A saw blade's guard must follow the spindle along a track and also slide toward the wall. This part links the two movements. Datum: the centre of its upper rail.

- Above: a miniature rail 15 x 400 mm along the track, with ten M3 screws at 40 mm pitch. It slides in one fixed block.
- Below: two rail blocks 115 mm to either side, each 32 mm wide and 59 mm long toward the wall, with M3 holes on a 25 mm square.
- Below: M5 posts for two springs, 125 mm toward the wall and 95 mm to either side, pulling up to 48 N each; an M5 stop post at the datum.
- The saw arm swings at the same height. Its end, 61 mm in radius, comes within 39 mm of the datum.
- Load: a 9 kg guard, its centre of mass up to 160 mm off the fixed block along the track and up to 220 mm toward the wall.
- One a year; dust.

All connections lie in one plane, so a flat piece of 4.76 mm stainless sheet, laser cut, does the job. The thickness gives the M5 posts more than five turns of thread.

The main bar is 44 x 400 mm under the rail. Its edge stays 17 mm clear of the arm's end. With the guard 160 mm off the block, the bar carries 88 N x 0.16 m = 14 N·m. On its own it would see about 90 MPa across a screw hole. The guard's reach toward the wall also twists it with 88 N x 0.22 m = 19 N·m, which adds about 67 MPa of shear. Together they come to about 147 MPa, below the 205 MPa at which 304 stainless yields, and the rail screwed to the bar lowers that.

Two legs, 34 mm wide, cover the 32 mm blocks and reach 135 mm toward the wall to hold the spring posts. The space between them stays open for the arm. An 18 mm diagonal ties each leg to the bar.

The rail and post holes are tapped, and the block holes are 3.4 mm clearance holes for screws from above.

The part in FreeCAD (millimetres):

```python
"""Guard spider. The centre of the upper rail is at X 420, Y 0; the wall lies toward -X, and Z 0 is the middle of the sheet."""

import FreeCAD as App
import Part
from FreeCAD import Vector

Z = Vector(0, 0, 1)
SIDES = (-1, 1)
STRIP = 4.76
CLEAR = {3: 3.4, 4: 4.5, 5: 5.5, 6: 6.6, 8: 9, 10: 11, 12: 13.5}  # ISO 273
FRAME_GUARD = dict(rail=(420, 0), runners=[(430, -115), (430, 115)], blocks=420,
                   springs=[((295, side * 95), (610, side * 10)) for side in SIDES], stop=(420, 0))
SPIDER_BAR, SPIDER_LEG, SPIDER_HUB = 44, (285, 450, 34), 75
MINI_RAIL = (15, 400, 10)
MINI_PITCH = 40
MINI_HOLES = 25
SPRING_POST = (8, 14, 4.5)


def grid(width, height, centre=(0, 0)):
    return [(centre[0] + i * width / 2, centre[1] + j * height / 2) for i in SIDES for j in SIDES]


def row(count, pitch, middle=0):
    return [middle + (k - (count - 1) / 2) * pitch for k in range(count)]


def rounded(width, height, radius, centre=(0, 0)):
    corner = Vector(centre[0] - width / 2, centre[1] - height / 2, -STRIP / 2)
    plate = Part.makeBox(width, height, STRIP, corner)
    return plate.makeFillet(radius, [e for e in plate.Edges if e.BoundBox.ZLength > STRIP / 2])


def slot(start, end, width):
    a, b = Vector(*start, -STRIP / 2), Vector(*end, -STRIP / 2)
    along = (b - a).normalize() * (width / 2)
    across = Z.cross(along)
    wire = Part.Wire([
        Part.LineSegment(a - across, b - across).toShape(),
        Part.Arc(b - across, b + along, b + across).toShape(),
        Part.LineSegment(b + across, a + across).toShape(),
        Part.Arc(a + across, a - along, a - across).toShape(),
    ])
    return Part.Face(wire).extrude(Z * STRIP)


def pierce(part, diameter, points, thickness):
    """Holes through a flat piece that lies about z = 0."""
    return part.cut([Part.makeCylinder(diameter / 2, thickness + 2, Vector(x, y, -thickness / 2 - 1)) for x, y in points])


def mini_screws(length):
    return row(round(length / MINI_PITCH), MINI_PITCH)


def spider_posts(guard):
    return [anchor for anchor, _ in guard["springs"]] + [guard["stop"]]


def spider(guard, legs):
    rail, middle = guard["rail"]
    bar = rounded(SPIDER_BAR, MINI_RAIL[1], 6, centre=guard["rail"])
    part = bar.multiFuse(legs).removeSplitter()
    part = pierce(part, 3, [(rail, middle + y) for y in mini_screws(MINI_RAIL[1])], STRIP)
    part = pierce(part, CLEAR[3], [point for _, y in guard["runners"] for point in grid(MINI_HOLES, MINI_HOLES, (guard["blocks"], y))], STRIP)
    return pierce(part, 5, spider_posts(guard), STRIP)


(rail, _), (start, end, width) = FRAME_GUARD["rail"], SPIDER_LEG
legs = []
for side, (_, y), (anchor, _) in zip(SIDES, FRAME_GUARD["runners"], FRAME_GUARD["springs"]):
    legs.append(rounded(end - start, width, 5, centre=((start + end) / 2, y)))
    legs.append(slot((rail - 10, side * 35), (rail - SPIDER_HUB, y - side * 4), 18))
    # The seam of the round is turned into the leg
    post = Part.makeCylinder(SPRING_POST[0], STRIP, Vector(*anchor, -STRIP / 2))
    legs.append(post.rotated(Vector(*anchor, 0), Z, side * 90))

result = spider(FRAME_GUARD, legs)
Part.show(result)
```
